Yearly quantity: 640. These links join neighbouring feet round the rim of a wheel that changes its diameter. They work in parallel pairs, so that the second foot stays parallel to the first while it moves.

Each end turns on a 3 mm steel pin, held above and below by the feet, whose jaws are 7.4 mm apart. Measured round the rim, the two pins are 30.5 mm apart on the smallest wheel and 55.9 mm on the largest. The second foot has no other support and makes up the difference by moving along the axle. It must stay between 40 and 65 mm outboard of the first one over the whole range.

That foot can carry 20 N, along the pins' direction. At worst it stands on its outer end, and two of the four links that hold it take 11 N each. The pins are greased, and the robot runs indoors.

The length follows from the two ends of the range. At least 40 mm outboard on the largest wheel needs √(55.9² + 40²) = 68.7 mm. At most 65 mm on the smallest allows √(30.5² + 65²) = 71.8 mm. I choose 70 mm between bores, which puts the second foot 42 to 63 mm outboard.

The load acts along the pins, so the link bends across its height. I use most of the jaw for it: 7 mm, with 0.2 mm of play above and below. A link takes at worst 11 N over 70 mm, or 770 N mm, which is about 20 MPa both in the 5 × 7 mm bar and through the 8 mm eye.

That suits printed PETG, and no tool is needed. Lying flat, the link has its layers along its length and both bores upright. They are then drilled to 3.1 mm, since play at the pins adds up round the rim.

The part in CadQuery (millimetres):

```python
"""Link."""

import cadquery as cq

LEAD_IN = 0.3
LINK_L = 70
LINK_W = 5
LINK_H = 7
LINK_EYE = 8
LINK_BORE = 3.1

eyes = [(0, 0), (LINK_L, 0)]
bosses = (
    cq.Workplane("XY", origin=(0, 0, -LINK_H / 2))
    .pushPoints(eyes)
    .circle(LINK_EYE / 2)
    .extrude(LINK_H)
)
link = (
    cq.Workplane("YZ")
    .rect(LINK_W, LINK_H)
    .extrude(LINK_L)
    .edges("|X")
    .chamfer(0.8)
    .union(bosses)
    .faces(">Z")
    .workplane(origin=(0, 0, 0))
    .pushPoints(eyes)
    .cskHole(LINK_BORE, LINK_BORE + 2 * LEAD_IN, 90)
)

result = link
```
